- Closes the middle of a cooled ring in a vacuum pump's inlet, so that the hot jet below can't see the chamber.
- Datum: the ring's top face and axis.
- Ring: bore 155 mm, with a ledge 12 mm below the datum that narrows to 151 mm. Heat leaves through this ledge.
- A strap presses down at two opposite places, at radius 70 and 0.5 mm above the datum, with about 250 N each.
- A spring of 38 mm outside diameter pushes up in the middle with 90 N. Its foot is 33 mm below the datum, and its working length is 37.7 mm.
- Two lifting tabs with feet of 8 × 6.5 mm are welded on top, 29 mm from the axis.
- The cap is lifted out through a 157 mm bore.
- High vacuum and oil vapour.
- Needed: 300 a year.

Most of the heat that the cap takes up must flow outward to its rim, and that points to aluminium. 3003 also spins and welds well. At 300 a year, spinning needs only a simple former. The sheet is 1.5 mm.

The top is a shallow dome of 400 mm radius that rises 6.7 mm above the ring. It meets the strap at the required height, and oil that condenses underneath runs outward to the cooled rim. A 3 mm inside corner leads into a straight wall down to the ledge, 18.7 mm below the crown.

The outside diameter is 154.2 mm: 0.4 mm of play all round in the ring, and free passage through the inlet.

After spinning, the rim is faced flat, since a wavy edge would touch the ledge at a few points only and cool poorly. The strap's 500 N, less the spring's 90 N, leaves 410 N over its 729 mm², which is 0.56 MPa.

CAD program (build123d, mm):

```python
"""Baffle cap. z = 0 is the top of its crown, 6.7 mm above the ring's top face."""

from math import sqrt
from build123d import *

WALL = 1.52
RING_BORE = 77.5
LEDGE_DEPTH = 12
CAP_RISE, DOME_R, CAP_CORNER, CAP_R = 6.7, 400, 3, RING_BORE - 0.4
CAP_H = CAP_RISE + LEDGE_DEPTH


def band(line, thickness, side=Side.LEFT):
    """The section of a sheet that lies along a line, in the XZ plane."""
    return Plane.XZ * Face(Wire(line.edges()).offset_2d(thickness, side=side))


def cap_inside():
    """The inside of the baffle cap, from its crown to its rim."""
    radius, side = DOME_R - WALL, CAP_R - WALL
    with BuildLine() as line:
        dome = RadiusArc((0, -WALL), (side, sqrt(radius ** 2 - side ** 2) - DOME_R), radius)
        Line(dome @ 1, (side, -CAP_H))
        fillet(line.vertices().sort_by(Axis.Y)[1], CAP_CORNER)
    return line.wire()


section = split(band(cap_inside(), WALL), Plane.YZ)
with BuildPart() as part:
    revolve(section, Axis.Z)

result = part.part
```
